Fasten a fibre adapter's body into a panel cut-out, pushed in from the front and released by finger and thumb from behind. Sizes in mm from the panel's front face (y, rear positive), the body's centreline (x) and underside (z).

- Panel: 1.2 to 1.7 thick; cut-out 13.0 to 13.5 wide. The body's flanges stop at y 0.
- Body: 12.88 wide. Pockets 0.2 deep in each side, y 0 to 10.1, z 1.2 to 8.75, joined underneath by one 4.2 wide at y 5.05. A recess in each side, 0.75 deep, y 0.85 to 3.95, z 6.0 to 7.4. A notch behind each pocket, in to x 5.77, y up to 11.36, z 7.65 to 8.75. The lower edges are bevelled 0.8 in and 1.0 up, y 0 to 11.36, to spread the clip as it is pushed on from below; under the bridge the corners are rounded to 0.8.
- Pull: up to 29 N a side, from the pockets' rear edges. Play along y: 1 at most.
- Release under 10 N a side. The body must not rattle sideways.
- 500,000 a year.

Strip that lies flush in a 0.2 pocket and still springs out means hard stainless 301, 0.2 thick, from a progressive die. A bridge 4.0 wide passes under the body and joins two cheeks. A claw on each cheek hooks into the notch, so the clip cannot drop off.

Each cheek carries a tongue 6 long that rises 7.5 degrees toward the panel. Pressing it flat moves the tip 0.78: strain 0.65%, force about 5 N at the tip and more nearer the root.

A plain prong 2.3 wide would buckle at π²EI / (2L)² = 20 N, too little. So I fork the tongue. The prong stands behind the panel at y 1.85, while a foot, bent 10 degrees inward, stays in the cut-out and presses on its edge. That stops the tongue from splaying, which raises the figure to about 80 N, and it centres the body. When the tongue is flat, the foot dips into the recess.

The part in CadQuery (millimetres):

```python
"""Panel clip."""

import math

import cadquery as cq

WIDTH = 12.88
SIDE = WIDTH / 2
PLAY = 0.03
FIT = 0.05
CLIP_T, CLIP_R, TONGUE_R, BRIDGE_W, SLIT_W, CLIP_CORNER = 0.2, 0.8, 1.2, 4.0, 0.3, 0.12
CHEEK_L, CHEEK_Z, FRONT_BAR = 10.0, (1.5, 8.7), 0.6
TONGUE_TIP, TONGUE_L, TONGUE_Z, TONGUE_ANGLE = 1.8, 6.0, (3.5, 7.3), 7.5  # its prong stands behind the panel
PRONG_L, FOOT_L, FOOT_W, FOOT_ANGLE = 2.0, 2.8, 1.2, 10  # its foot presses on the cut-out's edge, so it can't splay
CLAW_L, CLAW_W, CLAW_ANGLE, CLAW_CHAMFER = 1.0, 0.9, 25, 0.6  # hooks 0.6 deep into the housing
CLIP_SIDE, CLIP_Y, TONGUE_ROOT = SIDE - CLIP_T, FIT + CHEEK_L / 2, TONGUE_TIP + TONGUE_L
CLAW_Y = FIT + CHEEK_L + SLIT_W


def strip(plane, path, radius):
    """The outline of a sheet CLIP_T thick, bent along the path with the radius at its middle."""

    def side(a, b):
        along = (b - a).normalized()
        return cq.Vector(-along.y, along.x) * (CLIP_T / 2)

    start = path[0] + side(path[0], path[1])
    outline = plane.moveTo(start.x, start.y)
    for way in (path, path[::-1]):
        for a, b, c in zip(way, way[1:], way[2:]):
            before, after = (b - a).normalized(), (c - b).normalized()
            reach = radius * math.tan(before.getAngle(after) / 2)
            bend = b - before * reach + side(a, b)
            unbend = b + after * reach + side(b, c)
            outline = outline.lineTo(bend.x, bend.y).tangentArcPoint(unbend, relative=False)
        end = way[-1] + side(way[-2], way[-1])
        across = way[-1] - side(way[-2], way[-1])
        outline = outline.lineTo(end.x, end.y).lineTo(across.x, across.y)
    return outline.close()


def finger(path, z0, z1):
    """A bent finger between two heights."""
    return strip(cq.Workplane("XY", origin=(0, 0, z0)), path, TONGUE_R + CLIP_T / 2).extrude(z1 - z0)


# a bridge under the body and two cheeks, each with a claw and a forked tongue that rises toward the flange
middle, (low, high), (bottom, top) = SIDE - CLIP_T / 2, CHEEK_Z, TONGUE_Z
root, heel = cq.Vector(middle, TONGUE_ROOT), cq.Vector(middle, CLAW_Y)
rise, dip, hook = (
    cq.Vector(math.sin(math.radians(angle)), -math.cos(math.radians(angle)))
    for angle in (TONGUE_ANGLE, TONGUE_ANGLE - FOOT_ANGLE, 180 + CLAW_ANGLE)
)
fork = root + rise * (TONGUE_L - PRONG_L)
stem, crotch = [root + cq.Vector(0, SLIT_W), root], fork - rise * SLIT_W

# the bent fingers
prong = finger([*stem, fork + rise * PRONG_L], bottom, top - FOOT_W - SLIT_W)
foot = finger([*stem, fork, fork + dip * FOOT_L], top - FOOT_W, top)
tongue = (
    finger([*stem, crotch], bottom, top)  # the tongue that carries both
    .union(prong)
    .union(foot)
    .edges()
    .filter(
        lambda e: abs(e.Length() - CLIP_T) < 0.01
        and abs(e.tangentAt(0.5).x) > 0.9
        and (e.Center().y < fork.y - SLIT_W or abs(e.Center().y - crotch.y) < 0.01)
    )
    .fillet(CLIP_CORNER)
)
claw = (
    finger([heel - cq.Vector(0, 2 * SLIT_W), heel, heel + hook * CLAW_L], high - CLAW_W, high)
    .faces(">Y")
    .edges(">Z")
    .chamfer(CLAW_CHAMFER)
)

# cheek
window_l = TONGUE_ROOT + SLIT_W - FIT - FRONT_BAR
cheek = (
    cq.Workplane("YZ", origin=(CLIP_SIDE, 0, 0))
    .moveTo(CLIP_Y, (low + high) / 2)
    .rect(CHEEK_L, high - low)
    .moveTo(TONGUE_ROOT + SLIT_W - window_l / 2, (bottom + top) / 2)
    .rect(window_l, top - bottom + 2 * SLIT_W)
    .extrude(CLIP_T)
    .edges("|X")
    .fillet(CLIP_CORNER)
)
clip = (
    cheek.union(tongue)
    .union(claw)
    .edges("|X")
    .filter(
        lambda e: abs(e.Center().y - TONGUE_ROOT - SLIT_W) < 0.01
        and bottom - PLAY < e.Center().z < top + PLAY
    )
    .fillet(CLIP_CORNER)
)

# bridge
bridge = strip(
    cq.Workplane("XZ", origin=(0, CLIP_Y, 0)),
    [cq.Vector(0, CLIP_T / 2), cq.Vector(middle, CLIP_T / 2), cq.Vector(middle, low)],
    CLIP_R + CLIP_T / 2,
).extrude(BRIDGE_W / 2, both=True)

result = clip.union(bridge).mirror("YZ", union=True)
```
